A toy spider's green face, with four small eyes, is held on from below by one 2 × 6 mm tapping screw and must stay on in falls and 70 N pulls. With the datum on the screw's axis at the face's lower edge (y rearward, z up), the screw passes a 2 mm soft mouthpiece with a 4.2 mm hole and a support whose 4.1 mm round seat is 0.8 mm deep, ending at z −2.8; its tip reaches z 2.1. The body's front stands at y 4.2 and sends a tongue 5 mm wide and 1.2 mm high forward to y 2.3, which the head must hold down, while a cowl of 9.2 mm inside radius about z 1 comes on from the front with 1.5 mm pegs at x ±6.3, z 3.7, and a level middle eye tube 5.5 mm across, whose mouth at y −7.4, z 8.7 and seat on the face are turned up 10°; 300,000 a year.

The cowl's inside is a ball, so the face is one too: 9.15 mm in radius, cut flat below and behind, with a 1.2 mm wall. It is moulded in green ABS, which needs no paint and glues well to the cowl. The core comes from below, and one slide at the front forms the eyes, the peg holes and the spot face for the middle tube. Alone, that spot face would leave only 0.2 mm of wall at its lower edge, too little to fill reliably. A pad 5 mm wide therefore backs it from inside and keeps at least 1 mm there. The pad's rear face runs straight up into the dome, so that the core still draws out downward.

A boss, 4 mm across at its tip, runs from the crown down through the mouthpiece into the 0.8 mm seat. The seat takes side loads off the screw, which reaches 4.9 mm into the 1.6 mm pilot, 3.3 mm of it full thread and the rest its point.

Hung from the crown alone, the boss would be too weak for those side loads. A pull of 70 N forward or sideways would act 11 mm below its root: 770 N mm on a section of 7.9 mm³ is 97 MPa, and still about 49 if the seat keeps its end upright, where ABS yields at about 45. So a web 2 mm wide joins the boss to the rear wall and a 1 mm rib joins it to each side wall, all down to z 1.5, just above the tongue. That cuts the lever to 3.9 mm and the stress to 41 MPa at most. The ABS carries all of it, because at z 1.5 the screw has narrowed to its point and no longer touches the pilot. Any sink marks over the ribs lie under the cowl.

The rear wall has a notch 5.2 mm wide, and its top edge lies on the body's tongue. Driving the one screw therefore also holds the front of the body shut. The four eyes are low domes, 3.2 and 2.4 mm across, moulded on the wall.

The part in build123d (millimetres):

```python
"""Head. The origin lies 22.6 mm behind the brief's datum, at the same height; Y runs rearward and Z up."""

import math
from functools import cache
from build123d import *

DRAFT = 1
PLAY = 0.05
LEAD_IN = 0.3
FAR = 60  # longer than the body in any direction
BODY_FRONT = -18.4
HEAD_AT = (0, -22.6, 1)
FACE_R = 9.15
HEAD_WALL = 1.2
HEAD_REAR = BODY_FRONT - 0.1
SMALL_EYES = [((2.3, -31.3, 2.9), 3.2), ((3.9, -29.1, 6.3), 2.4)]  # place on the face, diameter
TOP_EYE_AT = (0, -30, 8.7)
TOP_SOCKET_D = 5.5
TOP_EYE_LIFT = 10
SIDE_EYE_AT = (8.4, -30.3, 3.7)
COWL_PEG_X, COWL_PEG_D = 6.3, 1.5
MOUTH_T = 2
HEAD_PILOT_L = 0.8
SCREW_PILOT = 1.6
SCREW_BOSS_D = 4
TIE_Z, WEB_W, RIB_W = 1.5, 2, 1  # the boss's web and ribs end just above the body's tongue
PAD_W, PAD_Y, PAD_Z = 5, -28.1, 4.5  # pad behind the spot face: width, rear face and foot
SLOPE = math.tan(math.radians(DRAFT))


def face_of(points, plane=Plane.XY):
    return plane * Face(Wire.make_polygon(points))


def crosswise(flank, left=-FAR, right=FAR):
    """A prism along X."""
    return Solid.extrude(face_of(flank, Plane.YZ.offset(left)), (right - left, 0, 0))


def block(x, y, z):
    """A box between two values on each axis."""
    return Solid.make_box(*(abs(b - a) for a, b in (x, y, z)), Plane((min(x), min(y), min(z))))


def rod(start, end, d, end_d=None):
    """A cylinder or cone between two points."""
    way = Vector(end) - Vector(start)
    plane = Plane(start, z_dir=way)
    return Solid.make_cone(d / 2, end_d / 2, way.length, plane) if end_d else Solid.make_cylinder(d / 2, way.length, plane)


def peg(root, tip, d):
    """A round peg with a lead-in at its tip."""
    with BuildPart() as pin:
        with BuildSketch(Plane(root, z_dir=Vector(tip) - Vector(root))):
            Circle(d / 2)
        extrude(amount=math.dist(root, tip))
        chamfer(pin.faces().sort_by_distance(tip)[0].edges(), LEAD_IN)
    return pin.part


def pair(shape):
    """A feature of the left side and its twin on the right."""
    return [shape, shape.mirror(Plane.YZ)]


def post(x, y, foot, tip, d):
    """A drafted boss or cored hole along Z, of that diameter at its tip."""
    return rod((x, y, foot), (x, y, tip), d + 2 * abs(tip - foot) * 0.8 * SLOPE, d)


def rib(x, y, foot, tip):
    """A drafted rib along Z, of that plan at its tip."""
    g = abs(tip - foot) * 0.6 * SLOPE
    plan = lambda g, z: Wire.make_polygon([(x[0] - g, y[0] - g, z), (x[1] + g, y[0] - g, z), (x[1] + g, y[1] + g, z), (x[0] - g, y[1] + g, z)])
    return Solid.make_loft([plan(g, foot), plan(0, tip)], ruled=True)


def upper_head(inset=0.0):
    """All above the parting and before the head's drafted rear face."""
    rear = HEAD_REAR - inset
    return crosswise([(-FAR, -inset), (rear, -inset), (rear - FAR * math.tan(math.radians(0.6)), FAR), (-FAR, FAR)])


def dome(place, way, d, height):
    """An eye: a ball whose cap, d across, stands so high above place."""
    radius = (d * d / 4 + height * height) / (2 * height)
    plane = Plane(place, z_dir=way)
    return plane * (Pos(0, 0, height - radius) * Rot(0, 90, 0) * Solid.make_sphere(radius) & block((-d, d), (-d, d), (-0.5, d)))


def cowl_pegs(grow=0.0):
    return pair(peg((COWL_PEG_X, HEAD_AT[1] - 6.9 - 10 * grow, SIDE_EYE_AT[2]), (COWL_PEG_X, HEAD_AT[1] - 3.6 + 12 * grow, SIDE_EYE_AT[2]), COWL_PEG_D + grow))


@cache
def make_head():
    y, top = HEAD_AT[1], HEAD_AT[2] + FACE_R
    with BuildPart() as room:
        add(Pos(HEAD_AT) * Rot(0, 0, 90) * Solid.make_sphere(FACE_R - HEAD_WALL) & upper_head(HEAD_WALL))
        # a web to the rear wall and a rib to each side wall hold the boss against side loads; a pad backs the spot face
        add(rib((-WEB_W / 2, WEB_W / 2), (y, HEAD_REAR), top, TIE_Z), mode=Mode.SUBTRACT)
        add(rib((-FACE_R, FACE_R), (y - RIB_W / 2, y + RIB_W / 2), top, TIE_Z), mode=Mode.SUBTRACT)
        add(rib((-PAD_W / 2, PAD_W / 2), (y - FACE_R, PAD_Y), top, PAD_Z), mode=Mode.SUBTRACT)
    with BuildPart() as head:
        add(Pos(HEAD_AT) * Rot(0, 0, 90) * Solid.make_sphere(FACE_R))
        for place, d in SMALL_EYES:
            way = (Vector(place) - Vector(HEAD_AT)).normalized()
            on_face = Vector(HEAD_AT) + way * (FACE_R - 0.12)
            add(pair(dome(on_face, way, d, 0.3 * d)))
        add(upper_head(), mode=Mode.INTERSECT)
        add(room.part, mode=Mode.SUBTRACT)
        # the boss passes through the mouthpiece into its seat in the support, and takes the screw; the notch holds the body's tongue down
        tip = -MOUTH_T - HEAD_PILOT_L
        add(post(0, HEAD_AT[1], HEAD_AT[2] + FACE_R - 0.7, tip, SCREW_BOSS_D))
        chamfer(head.edges().sort_by(Axis.Z)[0], LEAD_IN)
        add(rod((0, HEAD_AT[1], tip), (0, HEAD_AT[1], 8), SCREW_PILOT, SCREW_PILOT - 0.2), mode=Mode.SUBTRACT)
        add(block((-2.6, 2.6), (HEAD_REAR - 1.5, HEAD_REAR + 1), (-1, 1.2)), mode=Mode.SUBTRACT)
        add([socket_seat(2 * PLAY), *cowl_pegs(0.1)], mode=Mode.SUBTRACT)
    return head.part


def heading(splay, lift=0.0):
    """Forward, turned outward by splay and upward by lift."""
    a, b = math.radians(splay), math.radians(lift)
    return Vector(math.sin(a) * math.cos(b), -math.cos(a) * math.cos(b), math.sin(b))


def socket_seat(grow=0.0):
    """The spot face on the head under the middle eye's tube"""
    mouth, look = Vector(TOP_EYE_AT), heading(0, TOP_EYE_LIFT)
    return rod(mouth + look, mouth - look * (1.1 + grow), TOP_SOCKET_D + 1 + grow, TOP_SOCKET_D + 0.3 + grow)


result = make_head()
```
